A glass code disc has to turn with the motor's shaft, yet run in the encoder's own two bearings. The hub joins the three. Zero is the end of the shaft, positive rearward.

- Shaft tail: 7.98 mm across, 14 mm long, with an M4 thread in its end.
- Bearings 12 × 21 × 5 mm, side by side from -10 to 0.
- Disc: 13 mm bore, 33.2 mm outside, 1 mm thick, front face at 6.5; the optics need radius 10.5 and beyond kept free.
- Circuit board from 10 to 11.6, with a 12.5 mm hole.

With the board already fitted, a fitter must turn the hub to any angle on the locked shaft and hold it there while fastening it. Speed is up to 4500 rpm, and one count is 0.009 mm at the track, so the disc has to run true. We need 20,000 a year.

Everything here is about one axis, so the hub is turned. The bearing seat and the shaft's bore are cut in one chucking, and the disc's seat is then cut with the hub held on that bearing seat. Brass C360 cuts cleanly in such thin walls: 2 mm remain between the 8 mm bore and the 11.98 mm seat.

A floor 3.5 mm thick lies on the shaft's end, and one central screw draws it down. There is no key, so any angle is possible. The screw's head sits in a 7.6 mm socket.

A 14.5 mm collar stops the inner ring at 0. A 20 mm flange carries the disc at 6.5 and stays inside the optics' radius; a 12.9 mm step places the glass roughly, with 0.05 mm all round for glue. Off centre by that much, the track would be out by more than five counts, so the hub is turned in its bearings and the disc is centred by its track under a microscope before the glue sets.

The 11.5 mm nose passes the board's hole with 0.5 mm all round and ends level with its back. A slot 2.4 mm wide and 2 mm deep takes a pin spanner, beside the key in the screw.

CAD program (CadQuery, mm):

```python
"""Encoder hub. One screw draws its floor onto the end of the shaft. Its slotted nose ends level with the board.

The end of the shaft, zero in the brief, lies at z = 110 here; +z is rearward.

With the rotor locked by current, a pin spanner turns it until the disc stands at the right angle to the rotor, and holds it there while the screw is tightened."""

import cadquery as cq

HUB_BEARING = (12, 21, 5)
TAIL_D = 8
TAIL_Z = 110
HOUSING_Z0 = 98
HOUSING_Z1 = 110
BOND_PLAY = 0.02  # the thin rings are bonded, not pressed
HUB_COLLAR_D = 14.5
HUB_FLANGE_D = 20
HUB_FLOOR_T = 3.5
HUB_SOCKET_D = 7.6
HUB_HOLE_D = 4.3
HUB_NOSE_Z = 118.5
HUB_NOSE_D = 11.5
HUB_SLOT = (2.4, 2)  # width and depth, for a pin spanner
DISC_Z = 116.5
DISC = (13, 33.2, 1)
DUST_H = 10
BOARD_Z = HOUSING_Z1 + DUST_H
BOARD_T = 1.6


def turned(profile):
    """The solid of an (r, z) outline turned about z."""
    return cq.Workplane("XZ").polyline(profile).close().revolve(360, (0, 0, 0), (0, 1, 0))


HUB_Z0 = HOUSING_Z0 + 1
HUB_Z1 = BOARD_Z + BOARD_T
HUB_R = (HUB_BEARING[0] - BOND_PLAY) / 2
HUB_OUTSIDE = [
    (HUB_R - 0.3, HUB_Z0), (HUB_R, HUB_Z0 + 0.3), (HUB_R, HOUSING_Z1),
    (HUB_COLLAR_D / 2, HOUSING_Z1), (HUB_COLLAR_D / 2, DISC_Z - 1.5), (HUB_FLANGE_D / 2, DISC_Z - 1.5), (HUB_FLANGE_D / 2, DISC_Z),
    (DISC[0] / 2 - 0.05, DISC_Z), (DISC[0] / 2 - 0.05, HUB_NOSE_Z - 0.7), (HUB_NOSE_D / 2, HUB_NOSE_Z), (HUB_NOSE_D / 2, HUB_Z1 - 0.3), (HUB_NOSE_D / 2 - 0.3, HUB_Z1),
]

floor, hole = TAIL_Z + HUB_FLOOR_T, HUB_HOLE_D / 2
hub = turned([*HUB_OUTSIDE, (HUB_SOCKET_D / 2, HUB_Z1), (HUB_SOCKET_D / 2, floor), (hole, floor), (hole, TAIL_Z),
              (TAIL_D / 2, TAIL_Z), (TAIL_D / 2, HUB_Z0 + 0.3), (TAIL_D / 2 + 0.3, HUB_Z0)])
slot = cq.Workplane("XY", origin=(0, 0, HUB_Z1)).rect(HUB_FLANGE_D, HUB_SLOT[0]).extrude(-HUB_SLOT[1])

result = hub.cut(slot)
```
